- Blade of a non-locking folding knife for food, with at least 75 mm of edge and a hand-worked look.
- Datum: its pivot, a 3.4 mm pin. With the blade open, x runs to the butt and y to the back. The handle's front is at x = −9.2. From there to x = 93 its lower edge is 5 to 8 mm below the pivot.
- It turns 170° in a 3 mm slot between steel liners.
- A spring nose presses down with 150 N, 5.1 mm above the pivot, from x = −6.8 to 4.5. It may lift 0.7 mm more.
- Open stop: the spring's end face at x = −7.1, from 10.7 to 12.6 mm above the pivot.
- Shut stop: a pad on the spring at x = 16.7 to 18.7, y = 5.1; behind it the spring is at y = 5.7.
- Shut, the edge must stay below (39.5, 4.5), (66, 3.4) and (94, −3). The point must end 1 mm inside the butt's lower edge, which runs from (102.8, −15.4) to (108.9, −13.2).
- Folding starts at 0.3 N m or more. Cutting load: 200 N, 49 mm from the pivot.
- It is opened by fingers without nails. 2,000 a year.

A hand-worked look decides the process. The blade is drop-forged in 420 stainless, milled at the tang, hardened to about 55 HRC and blackened; then tang, bore and bevels are ground bright.

The tang is 2.9 mm thick, 0.05 mm a side inside the slot. The flats are thinner, 2.6 mm at the heel and 2.1 mm at the point, so their rough skin never rubs.

The tang's end is a 5.7 mm radius with a flat at 5.1 mm. Their corner lies 2.5 mm behind the pivot, so folding starts at 150 N × 2.5 mm = 0.38 N m, and the nose lifts 0.6 mm. A second corner at 5.3 mm draws the blade shut.

Cutting drives the shoulder against the spring's end with about 840 N (200 N × 49 mm / 11.65 mm), or 920 N if only the lower edge of that end bears. Its root has a 1.6 mm radius.

A blunt kick 18 mm out lands on the pad and keeps the edge 0.6 mm off the spring. The blade is about 22 mm wide, so its spine stays out of the handle to be pinched. The bevels are 10° a side.

CAD program (OpenSCAD, mm):

```openscad
/*
Blade. Forged, with its black skin left above the bevels.

The origin is the handle's, not the pivot's: the pivot stands at PIVOT, and z = 0 is the blade's middle plane.
*/

$fn = 96;
STEPS = $fn / 2;  // facets in each arc of the outline

SPRING_T = 3;
TANG_T = SPRING_T - 0.1;  // the tang is ground thinner than the spring, which is as thick as the slot, so that the blade runs free between the liners
PIVOT = [3.5, -2.9];
PIVOT_D = 3.4;
PLAY = 0.1;
SWING = 170;
EDGE = [[-101.2, -7.8, 0], [-88.5, -15.5, 42], [-66, -17, 120], [-15, -11.3, 0]];  // point to heel
RUN_OUT = 2 * xy(EDGE[0]) - xy(EDGE[1]);  // the bevel runs on past the point
HUMP = [-30.5, 9.4, 15];
SHOULDER = [-3.6, 9.7, 0];
TAPER_X = EDGE[3].x;  // the forged flats: thinner than the tang, to clear the liners when shut
HEEL_T = 2.6;
POINT_T = 2.1;
TANG_X = -5;  // where and how steeply they rise to the tang
TANG_SLOPE = 0.3;
BEVEL = 10;  // degrees a side
LAND = 0.04;  // the width of the edge; the forge skin ends in an even line
PLUNGE = 45;  // the slope by which the bevel runs out at the heel
TANG_R = 5.7;  // from the pivot to the tang's round end
OPEN_FLAT = 5.1;  // the height above the pivot of the corners that hold it open and shut
SHUT_FLAT = 5.3;
KICK = 18;  // from the pivot to the kick that stops the shut blade
ROOT_R = 1.6;  // root of the shoulder
NOSE_Y = PIVOT.y + OPEN_FLAT;

function xy(p) = [p.x, p.y];
function unit(v) = v / norm(v);
function turned(p, a) = [p.x * cos(a) - p.y * sin(a), p.x * sin(a) + p.y * cos(a)];

// The arc of radius r that rounds corner p.
function arc(before, p, after, r) =
    let (
        u = unit(before - p),
        v = unit(after - p),
        half = acos(u * v) / 2,
        centre = p + unit(u + v) * r / sin(half),
        start = p + u * r / tan(half) - centre,
        turn = sign(cross(v, u)) * (180 - 2 * half)
    )
    [for (i = [0:STEPS]) centre + turned(start, turn * i / STEPS)];

// Lines from the first point through the others, with each corner's radius.
function rounded(points) = [
    xy(points[0]),
    for (i = [1:len(points) - 2])
        each (points[i][2] > 0
            ? arc(xy(points[i - 1]), xy(points[i]), xy(points[i + 1]), points[i][2])
            : [xy(points[i])]),
    xy(points[len(points) - 1])
];

// Where a point of the shut blade, given from the pivot, lies when the blade is open.
function on_tang(x, y) = PIVOT + turned([x, y], -SWING);

open_corner = [PIVOT.x + sqrt(pow(TANG_R, 2) - pow(OPEN_FLAT, 2)), NOSE_Y];
shut_corner = on_tang(-sqrt(pow(TANG_R, 2) - pow(SHUT_FLAT, 2)), SHUT_FLAT);

module outline() {
    from = atan2(shut_corner.y - PIVOT.y, shut_corner.x - PIVOT.x);
    to = atan2(open_corner.y - PIVOT.y, open_corner.x - PIVOT.x);
    round_end = [
        for (i = [1:STEPS - 1])
            let (a = from + (to - from) * i / STEPS)
            PIVOT + TANG_R * [cos(a), sin(a)]
    ];
    difference() {
        polygon(concat(round_end, rounded([
            open_corner, [SHOULDER.x, NOSE_Y, ROOT_R], SHOULDER, HUMP, each EDGE,
            [each on_tang(KICK, OPEN_FLAT), 0], [each on_tang(KICK / 2, OPEN_FLAT - 0.5), 20], shut_corner
        ])));
        translate(PIVOT) circle(d = PIVOT_D + PLAY);
    }
}

module flats() {
    rotate([90, 0, 0])
        linear_extrude(height = 40, center = true)
            polygon([
                [EDGE[0].x - 1, POINT_T / 2], [TAPER_X, HEEL_T / 2], [TANG_X, HEEL_T / 2],
                [TANG_X + 1 / TANG_SLOPE, HEEL_T / 2 + 1], [EDGE[0].x - 1, TANG_T]
            ]);
}

// Into the blade from point i of the edge, square to the lines that meet there.
function inward(path, i) =
    let (
        j = max(i, 1),
        k = min(i, len(path) - 2),
        a = unit(path[j] - path[j - 1]),
        b = unit(path[k + 1] - path[k]),
        s = (a + b) / (1 + a * b)
    )
    [s.y, -s.x];

// the bevel is swept from the heel to beyond the point
module ground() {
    heel = xy(EDGE[3]);
    along = unit(heel - xy(EDGE[2]));
    edge = rounded([EDGE[3], EDGE[2], EDGE[1], RUN_OUT]);
    rise = tan(BEVEL);
    bevel = [[-1, LAND / 2 - rise], [10, LAND / 2 + 10 * rise], [-1, LAND / 2 + 10 * rise]];
    plunge = [along.x, along.y, tan(PLUNGE)] * HEEL_T;

    points = [
        for (p = bevel)
            let (q = heel + p.x * inward(edge, 0))
            [q.x, q.y, p.y] + plunge,
        for (i = [0:len(edge) - 1])
            for (p = bevel)
                let (q = edge[i] + p.x * inward(edge, i))
                [q.x, q.y, p.y]
    ];
    last = len(points) - 3;
    sides = [
        for (k = [0:3:last - 3])
            for (j = [0:2])
                let (a = k + j, b = k + (j + 1) % 3)
                each [[a, b, b + 3], [a, b + 3, a + 3]]
    ];
    polyhedron(points, concat([[2, 1, 0]], sides, [[last, last + 1, last + 2]]), convexity = 4);
}

module cuts() {
    flats();
    ground();
}

difference() {
    linear_extrude(height = TANG_T, center = true) outline();
    cuts();
    mirror([0, 0, 1]) cuts();
}
```
